The core of a ten-pole servo rotor is 60 mm long and built from flat sheets, in three packs of 20 mm that must stand 2 degrees apart, one after the other, against cogging. Two 4 mm pins, opposite each other on a 29.5 mm circle, run straight through all three; the core is pressed on a knurled shaft seat of 22.08 mm, and thirty arc magnets, ten to each pack, with an inner radius of 18.5 mm, 1.2 mm thick at their edges, are bonded round it under a tight band. The field in the core is steady, the pole flux is 8.0 T mm² per millimetre of length, and the press makes one part per stroke for 10,000 rotors a year.

A steady field causes hardly any eddy currents, so the sheet can be thick and plain: 1 mm DC01. Sixty sheets fill the core where 0.5 mm stock would need 120, and at one part per stroke that halves the press time.

One sheet has to serve all three packs. It has ten holes of 4.1 mm, and opposite pairs are shifted by +2, 0 or -2 degrees from the pole pitch. Each pack hangs on the pins by another pair, so the stagger is punched in and needs no fixture. The holes leave 1.7 mm of steel on either side; even half the pole flux through 3.4 mm would give only 1.2 T.

Ten ribs, 1 mm wide, space the magnets. They stand 0.8 mm high, below the magnets' 1.2 mm edges, so the band presses on magnets only. The 22 mm bore is punched to size for the knurl.

The part in build123d (millimetres):

```python
"""Rotor lamination."""

import math
from build123d import *

POLES = 10
STAGGER = 2
CORE_SHEET = 1  # steady flux allows thick sheets, and so fewer strokes of the press
CORE_D = 37
CORE_BORE = 22
CORE_HOLE_D = 4.1
CORE_HOLE_PCD = 29.5
PIN_HOLE_SHIFTS = (STAGGER, 0, -STAGGER, 0, 0)  # of five pairs of holes; each pack hangs on two pins by another pair, which sets its stagger
LOCATOR_W, LOCATOR_H = 1, 0.8


def polar(radius, degrees):
    return radius * math.cos(math.radians(degrees)), radius * math.sin(math.radians(degrees))


CORE_HOLES = [polar(CORE_HOLE_PCD / 2, k * 360 / POLES + shift) for k, shift in enumerate(2 * PIN_HOLE_SHIFTS)]

with BuildPart() as lamination:
    with BuildSketch():
        Circle(CORE_D / 2)
        with PolarLocations(CORE_D / 2, POLES, 180 / POLES):
            Rectangle(2 * LOCATOR_H, LOCATOR_W)
        Circle(CORE_BORE / 2, mode=Mode.SUBTRACT)
        with Locations(*CORE_HOLES):
            Circle(CORE_HOLE_D / 2, mode=Mode.SUBTRACT)
    extrude(amount=CORE_SHEET)

result = lamination.part
```
